A sorbent trap, heated to 250 °C, stands in a bay behind a removable corner door. This wall closes the bay's back. In mm, x runs back, y left, z up from the case's front right corner on the bench.

- Its rear face, x 81.5, meets a side panel's lip and a 60 mm fan at y/z 44/150, with 5 mm screws on a 50 mm square.
- Door y 1.5, partition y 84.5, base z 9.5, deck z 386.
- M3 screws at x 69.5: base y 14, 70; partition z 110, 360.
- Trap brackets, in front, M3: 32/67, 48/67, 32/89, 48/89.
- M4 earth stud 30/290. Grommets, 20 mm, for 1.5 mm edges: 28/212, 58/262.
- The door's spring clip, z 231 to 249, slides on from the front and pinches a 1.5 mm edge against the door. Its nose stops at x 74.5.

The fan's opening is within reach, so no gap over 4 mm. 500 a year.

The fan and the side panel's lip both lie against the rear face, so every flange turns forwards. The part is DC01 sheet, punched, bent and powder coated. Grommets and door clip both ask for 1.5 mm.

The bottom and left flanges are 20 mm long and take the screws from base and partition. On the right a 12 mm lip stands 0.3 mm off the door, so the door can slide past. The lip's edge is at x 69.5, which puts 5 mm of it under the clip's nose. It runs from z 20 to 320, well past the clip at both ends.

With the door off, a finger could reach the fan. Air therefore passes through two rows of seven slots, each 3.2 × 25.4 mm, in place of one round hole.

The screws for base, partition and brackets have drawn collars, with 2.8 mm of thread where the sheet alone has 1.5 mm. The wall stops 0.5 mm below the deck, so the deck rests on other parts.

The model, in CadQuery:

```python
"""Trap wall."""

import math

import cadquery as cq

T, BEND = 1.5, 1.5  # sheet, and its inner bend radius
CORNER = T + BEND
FLANGE, LIP, EDGE = 20, 12, 12  # a screwed flange, a stiffening lip, a screw from the corner
FOOT_H = 8
WAIST = 389
SEAM = 81.5
FLOOR, DECK = FOOT_H + T, WAIST - T
CEILING, WALL_Y = DECK - T, 86
COLLAR_H = 1.3
SLOT_W, SLOT_H, SLOT_PITCH, ROW_PITCH = 3.2, 25.4, 6.35, 28.6
OVEN_Z = 414
PLATE_T = 10
TRAP_Y = 40
TRAP_L = 305
KEY_H = 3
FITTING_SEAT = -13
TRAP_Z = OVEN_Z - PLATE_T + KEY_H + FITTING_SEAT - TRAP_L
GUIDE_Z = 77
FOOT_DROP = 9.5
REST_Z = TRAP_Z + FITTING_SEAT - PLATE_T - FOOT_DROP - T
EARTH = (30, 290)
FAN_SEAT = (SEAM, 44, 150)
GROMMET_D = 20
TRAP_GROMMETS = [(28, 212), (58, 262)]
TRAP_FOOT = [(SEAM - EDGE, y) for y in (EDGE + 2, 70)]
TRAP_WALL = [(SEAM - EDGE, z) for z in (110, 360)]
GUIDE = [(TRAP_Y + y, z + EDGE) for z in (GUIDE_Z, REST_Z) for y in (-8, 8)]

# the room that the wall fills
Y0, Y1 = T + 0.3, WALL_Y - T
Z0, Z1 = FLOOR, CEILING - 0.5


def fold(origin, inward, along, length, width):
    """A bend from the sheet to a flange, with a leg that ends at length, outside."""
    outer = CORNER - CORNER * math.sqrt(0.5)
    inner = CORNER - BEND * math.sqrt(0.5)
    return (
        cq.Workplane(cq.Plane(origin, inward, along))
        .moveTo(0, length)
        .lineTo(0, CORNER)
        .threePointArc((outer, outer), (CORNER, 0))
        .lineTo(CORNER, T)
        .threePointArc((inner, inner), (T, CORNER))
        .lineTo(T, length)
        .close()
        .extrude(width)
    )


def collars(body, plane, points):
    """Drawn collars, tapped M3, that start at the face where the screw enters."""
    height = T + COLLAR_H
    places = plane.pushPoints(points)
    body = body.union(places.circle((3 + T) / 2).extrude(height))
    return body.cut(places.circle(3 / 2).extrude(height))


wall = cq.Workplane("XY", origin=(SEAM - T, Y0 + CORNER, Z0 + CORNER)).box(
    T, Y1 - Y0 - 2 * CORNER, Z1 - Z0 - CORNER, centered=False
)

# bottom flange, left flange and right lip
wall = (
    wall.union(fold((SEAM, Y1 - CORNER, Z0), (0, 0, 1), (0, -1, 0), FLANGE, Y1 - Y0 - 2 * CORNER))
    .union(fold((SEAM, Y1, Z1 - CORNER), (0, -1, 0), (0, 0, -1), FLANGE, Z1 - Z0 - 2 * CORNER))
    .union(fold((SEAM, Y0, 20), (0, 1, 0), (0, 0, 1), LIP, 320 - 20))
)

wall = collars(wall, cq.Workplane("XY", origin=(0, 0, Z0)), TRAP_FOOT)
wall = collars(wall, cq.Workplane("XZ", origin=(0, Y1, 0)), TRAP_WALL)
wall = collars(wall, cq.Workplane("YZ", origin=(SEAM - T, 0, 0)), GUIDE)

# fan opening
wall = (
    wall.copyWorkplane(cq.Workplane("YZ", origin=FAN_SEAT))
    .rarray(SLOT_PITCH, ROW_PITCH, 7, 2)
    .rect(SLOT_W, SLOT_H)
    .cutBlind(-T)
)
wall = (
    wall.copyWorkplane(cq.Workplane("YZ", origin=FAN_SEAT))
    .rarray(50, 50, 2, 2)
    .hole(5.2, T)
)

# earth stud and grommets
wall = (
    wall.copyWorkplane(cq.Workplane("YZ", origin=(SEAM, 0, 0)))
    .pushPoints([EARTH])
    .hole(4, T)
)
wall = (
    wall.copyWorkplane(cq.Workplane("YZ", origin=(SEAM, 0, 0)))
    .pushPoints(TRAP_GROMMETS)
    .hole(GROMMET_D, T)
)

result = wall
```
